Three identical cranks, turning in phase, make two discs orbit in a robot reducer. Heights are from the plane between the discs, plus toward the gear end.

- Discs: one each side of zero, within 12 mm; they must orbit 1.5 mm, half a turn apart. Each has a 36 mm bore and a caged set of 5 mm rollers, 11.3 mm wide, without races. The crank must pass through these bores.
- The cages need guiding at both ends; a 1 mm washer does the outer end.
- Tapered bearings: 15 mm bore, cones from 13 to 24 on both sides, pressed on.
- Gear: JIS 15 x 10 x 1.25 spline, held between 1 mm circlips at +33 to +34 and +39 to +40.
- Space: -37 to +45.
- Load: about 4.8 kN per roller set and 6 N m at rating, five times that in an emergency stop.
- Throws and spline must keep the same angle on all 9,000 made each year.

With 5 mm rollers in a 36 mm bore and no races, the crank itself is the inner track. Both eccentrics are therefore 26 mm, carburised and ground, in 16MnCr5 turned from bar.

They are offset 1.5 mm to opposite sides, with a 31 mm collar, 1 mm wide, between them. The collar guides the inner ends of the cages and still clears the disc bores. Journals are 15.01 mm for a press fit, with small undercuts so that the grinding wheel reaches the shoulder.

Phase comes from one datum: a flat on a 13 mm tail at the rear. The spline is hobbed from it and both throws are indexed from it, so all cranks agree.

Below the spline, an 11.8 mm neck lets the hob run out. In an emergency stop it sees 16 x 30/(π x 0.0118³) = 93 MPa in shear. Two 14.3 mm grooves take the circlips. The whole crank runs from -28.5 to +41.5.

CAD program (CadQuery, mm):

```python
"""Crankshaft."""

import math
import cadquery as cq

LEAD = 0.5  # lead-in of bores, seats and shaft ends
EDGE = 0.3  # broken edges
UNDERCUT_W, UNDERCUT_DEPTH = 1, 0.3  # round grinding relief at a shoulder
DRILL_POINT = 140
PRESSURE_ANGLE = 20
GEAR_W = 6
GEAR_Z = 34
RECESS_DEPTH = 1
SPLINE_MODULE, SPLINE_TEETH = 1.25, 10
SPLINE_D, SPLINE_ROOT_D = 14.75, 12
SPLINE_MAJOR_D = 15
SPLINE_SHIFT, SPLINE_THINNING = 1.05, 0.23  # together they give the standard's root and tooth thickness
SPLINE_PLAY = 0.01  # across a crank's tooth; all splined bores and shafts are gauged after the quench, and paired
SPLINE_FOOT_Z = 31.7
NECK_D, NECK_R = 11.8, 1  # room for the hob to run out
CENTRE_D, CENTRE_MOUTH_D, CENTRE_DEPTH = 2, 4.25, 4.5  # centre hole DIN 332 A 2
THROW = 1.5
DISC_PITCH = 12
TAPER_BORE = 15
CONE_W = 11
JOURNAL_FIT = 0.01
CLIP_GROOVE_D = 14.3
CLIP_SLOT = 1.1
ECCENTRIC_D = 26
COLLAR_D, COLLAR_W = 31, 1
WASHER_T = 1
CRANK_TOP_Z = 41.5
TAIL_D, TAIL_L, TAIL_FLAT, FLAT_L = 13, 4.5, 4, 4  # the flat is the datum of the spline and of both throws
TIMING_ANGLE = 90  # from the front throw to the flat and to a gap of the spline
CONE_Z = DISC_PITCH + WASHER_T
JOURNAL_Z = CONE_Z + CONE_W
TAIL_Z = JOURNAL_Z + TAIL_L
GEAR_CLIP_Z = GEAR_Z + GEAR_W - RECESS_DEPTH


def polar(radius, degrees):
    return radius * math.cos(math.radians(degrees)), radius * math.sin(math.radians(degrees))


def broken(corners):
    """Corners (diameter, z) or (diameter, z, chamfer) of a closed half section, as points (radius, z)."""
    plain = [cq.Vector(c[0] / 2, c[1]) for c in corners]
    points = []
    for k, (corner, at) in enumerate(zip(corners, plain)):
        neighbours = (plain[k - 1], plain[(k + 1) % len(plain)])
        points += [at + (n - at).normalized() * corner[2] for n in neighbours] if len(corner) > 2 else [at]
    return [(p.x, p.y) for p in points]


def turned(*corners):
    return cq.Workplane("XZ").polyline(broken(corners)).close().revolve(360, (0, 0, 0), (0, 1, 0))


def centre_hole():
    cone = (CENTRE_MOUTH_D - CENTRE_D) / 2 / math.tan(math.radians(30))
    point = CENTRE_D / 2 / math.tan(math.radians(DRILL_POINT / 2))
    return turned((0, 0), (CENTRE_MOUTH_D, 0), (CENTRE_D, -cone), (CENTRE_D, -CENTRE_DEPTH), (0, -CENTRE_DEPTH - point))


def undercut(d, shoulder, way):
    """The relief of a ground seat that runs up (1) or down (-1) from its shoulder."""
    return (
        cq.Workplane("XZ")
        .moveTo(d / 2 - UNDERCUT_DEPTH + UNDERCUT_W, shoulder + way * UNDERCUT_W / 2)
        .slot2D(2 * UNDERCUT_W, UNDERCUT_W)
        .revolve(360, (0, 0, 0), (0, 1, 0))
    )


def flank(module, teeth, shift, thinning, root_d, tip_d):
    """One side of an involute tooth from root to tip, as (radius, degrees from the tooth's middle)."""
    alpha = math.radians(PRESSURE_ANGLE)
    base = module * teeth / 2 * math.cos(alpha)
    at_base = (math.pi / 2 + 2 * shift * math.tan(alpha) - thinning / module) / teeth + math.tan(alpha) - alpha
    radii = [(root_d + (tip_d - root_d) * k / 4) / 2 for k in range(5)]
    return [(r, math.degrees(at_base - math.tan(math.acos(base / r)) + math.acos(base / r))) for r in radii]


def spline_gaps(play):
    """What the hob takes from a shaft."""
    side = flank(SPLINE_MODULE, SPLINE_TEETH, SPLINE_SHIFT, SPLINE_THINNING + play, SPLINE_ROOT_D, SPLINE_MAJOR_D)
    pitch = 360 / SPLINE_TEETH
    gaps = cq.Workplane("XY", origin=(0, 0, SPLINE_FOOT_Z)).circle(SPLINE_MAJOR_D)
    for middle in (k * pitch for k in range(SPLINE_TEETH)):
        rising, falling = ([polar(r, middle + way * a) for r, a in side] for way in (-1, 1))
        falling.reverse()
        gaps = (
            gaps.spline(rising)
            .threePointArc(polar(SPLINE_MAJOR_D / 2, middle), falling[0])
            .spline(falling)
            .threePointArc(
                polar(SPLINE_ROOT_D / 2, middle + pitch / 2),
                polar(SPLINE_ROOT_D / 2, middle + pitch - side[0][1]),
            )
        )
    return gaps.close().extrude(CRANK_TOP_Z - SPLINE_FOOT_Z)


def clip_groove(z):
    return [(SPLINE_D, z), (CLIP_GROOVE_D, z), (CLIP_GROOVE_D, z + CLIP_SLOT), (SPLINE_D, z + CLIP_SLOT)]


journal = TAPER_BORE + JOURNAL_FIT
crank = turned(
    (0, -TAIL_Z), (TAIL_D, -TAIL_Z, LEAD), (TAIL_D, -JOURNAL_Z), (journal, -JOURNAL_Z, LEAD), (journal, JOURNAL_Z, LEAD), (NECK_D, JOURNAL_Z),
    (NECK_D, SPLINE_FOOT_Z), (SPLINE_D, SPLINE_FOOT_Z), *clip_groove(GEAR_Z - CLIP_SLOT), *clip_groove(GEAR_CLIP_Z),
    (SPLINE_D, CRANK_TOP_Z, EDGE), (0, CRANK_TOP_Z))
crank = (
    crank.edges()
    .filter(lambda edge: edge.geomType() == "CIRCLE" and math.isclose(2 * edge.radius(), NECK_D))
    .fillet(NECK_R)
    .cut(spline_gaps(SPLINE_PLAY))
)

for side, end in ((1, ">Z"), (-1, "<Z")):
    eccentric = (
        cq.Workplane("XY", origin=(side * THROW, 0, 0))
        .circle(ECCENTRIC_D / 2)
        .extrude(side * DISC_PITCH)
        .faces(end)
        .edges()
        .chamfer(EDGE)
    )
    crank = crank.union(eccentric)
crank = crank.union(cq.Workplane("XY").circle(COLLAR_D / 2).extrude(COLLAR_W / 2, both=True))

for side in (1, -1):
    crank = crank.cut(undercut(TAPER_BORE, side * DISC_PITCH, side))
    crank = crank.cut(undercut(ECCENTRIC_D, side * COLLAR_W / 2, side).translate((side * THROW, 0, 0)))

flat = (
    cq.Workplane("XY")
    .box(TAIL_D, TAIL_D, FLAT_L, centered=(True, True, False))
    .translate((TAIL_FLAT + TAIL_D / 2, 0, -TAIL_Z))
    .rotate((0, 0, 0), (0, 0, 1), TIMING_ANGLE)
)
crank = crank.cut(flat)

crank = crank.cut(centre_hole().translate((0, 0, CRANK_TOP_Z)))
crank = crank.cut(centre_hole().rotate((0, 0, 0), (1, 0, 0), 180).translate((0, 0, -TAIL_Z)))

result = crank
```
